This is the housing of an in-line lightning arrester for outdoor 50 ohm radio cable. Datum: its plug-side end, z = 0, on the line's axis. Sizes in mm.

- Plug shell: diameter 16.05, its last 2.2 at 14.05, bore 10. Butts at z = 6.5; must hold 445 N and 2 N m.
- Jack shell: 5/8-24 thread to its end, bevelled 0.7. Butts at z = 19, tightened at 15 N m.
- Between them the line needs a round cavity of 11.5.
- Tube cap: square to the line at z = 12.75. M11 x 0.75 thread from 5.4 to 8.9 off the axis; head 13 across from 10.4 to 12.4, seating underneath; O-ring 9.5 x 1 on a 9.9 core below it.
- Opposite: M3 x 6 earth screw clamping 2.3 of lug and washers.
- Panel at z = 26, hole 16.1, sealed by an O-ring 15.5 x 2.
- 20,000 a year.

Nearly every interface is round about one axis, so I turn the body from C360 brass bar and mill the port and terminal afterwards. Nickel plating suits outdoor use.

A diameter of 25 covers the cap's head at its middle. At the edge of its 13.2 counterbore the round body still stands 10.6 off the axis, so the floor at 10.4 is a full ring for the head.

The plug seat is 16 and then 14, both 0.05 under the shell. The jack's thread ends in a 16.2 relief, 1.7 long, so the shell reaches the floor. 3.75 of thread remains.

The panel recess is 21.2 x 1.55 and squeezes the 2 mm O-ring by 22%. An 11.5 gland squeezes the cap's ring by about a fifth.

The earth screw gets a spot face 12 off the axis and a blind hole 5.2 deep. That leaves 1.05 to the cavity, so no water path opens. The port comes within 0.75 of both seat floors, the thinnest metal here.

CAD program (build123d, mm):

```python
"""Body."""

from build123d import *

N_THREAD = 15.875
EDGE = 0.3
FINE_EDGE = 0.15
BODY_D, BODY_L, BODY_Z, BODY_CHAMFER = 25, 26, 20.5, 0.5
JACK_SEAT, RELIEF_D, RELIEF_L = 7, 16.2, 1.7  # the jack's own thread draws its end onto the seat's floor
SEAT_D = 16
SEAT_STEP = 4.5
SEAT_DEPTH = 6.5
SPIGOT_BORE = 14
RECESS_D, RECESS_DEPTH = 21.2, 1.55  # a panel stops on the body and squeezes the O-ring by a fifth
CAVITY_D = 11.5
CAP_FACE = 12.4
CAP_HEAD = 2
CAP_BORE = 13.2
CAP_THREAD = 11
GLAND_D = 11.5
GLAND_L = 1.4
EARTH_FACE, EARTH_SEAT_D = 12, 11  # spot face in the body
SCREW_D = 3
SCREW_PITCH = 0.5
TAP_DEPTH, TAP_DRILL_DEPTH = 4.45, 5.2
BODY_TOP = BODY_Z + BODY_L
EARTH_Z = BODY_Z + BODY_L / 2
TUBE_Z = (BODY_Z + SEAT_DEPTH + BODY_TOP - JACK_SEAT) / 2
UP = (Align.CENTER, Align.CENTER, Align.MIN)


def rim(part, d, z):
    """The round edges of diameter d at height z."""
    return [e for e in part.edges().filter_by(GeomType.CIRCLE)
            if abs(2 * e.radius - d) < 1e-3 and (e.arc_center - Vector(0, 0, z)).length < 1e-3]


with BuildPart() as body:
    Cylinder(BODY_D / 2, BODY_L, align=UP)
    chamfer(body.edges().filter_by(GeomType.CIRCLE), BODY_CHAMFER)
    with Locations(Rot(180, 0, 0)):  # plug seat
        CounterBoreHole(SPIGOT_BORE / 2, SEAT_D / 2, SEAT_STEP, SEAT_DEPTH)
    chamfer(rim(body, SEAT_D, 0), EDGE)
    with Locations((0, 0, BODY_L)):  # O-ring recess, cavity and the jack's seat, 5/8-24 UNEF
        CounterBoreHole(CAVITY_D / 2, RECESS_D / 2, RECESS_DEPTH)
        Hole(N_THREAD / 2, JACK_SEAT)
    with Locations((0, 0, BODY_L - JACK_SEAT)):
        Cylinder(RELIEF_D / 2, RELIEF_L, align=UP, mode=Mode.SUBTRACT)
    with Locations(Location((0, CAP_FACE, TUBE_Z - BODY_Z), (-90, 0, 0))):  # port for the tube cap, M11 x 0.75
        CounterBoreHole(CAP_THREAD / 2, CAP_BORE / 2, CAP_HEAD, CAP_FACE)
        with Locations((0, 0, -CAP_HEAD)):
            CounterSinkHole(GLAND_D / 2, GLAND_D / 2 + FINE_EDGE, GLAND_L, 60)
    with Locations(Location((0, -EARTH_FACE, EARTH_Z - BODY_Z), (90, 0, 0))):  # earth terminal: spot face and M3, blind
        Cylinder(EARTH_SEAT_D / 2, BODY_D, align=UP, mode=Mode.SUBTRACT)
        CounterBoreHole((SCREW_D - SCREW_PITCH) / 2, SCREW_D / 2, TAP_DEPTH, TAP_DRILL_DEPTH)

result = body.part
```
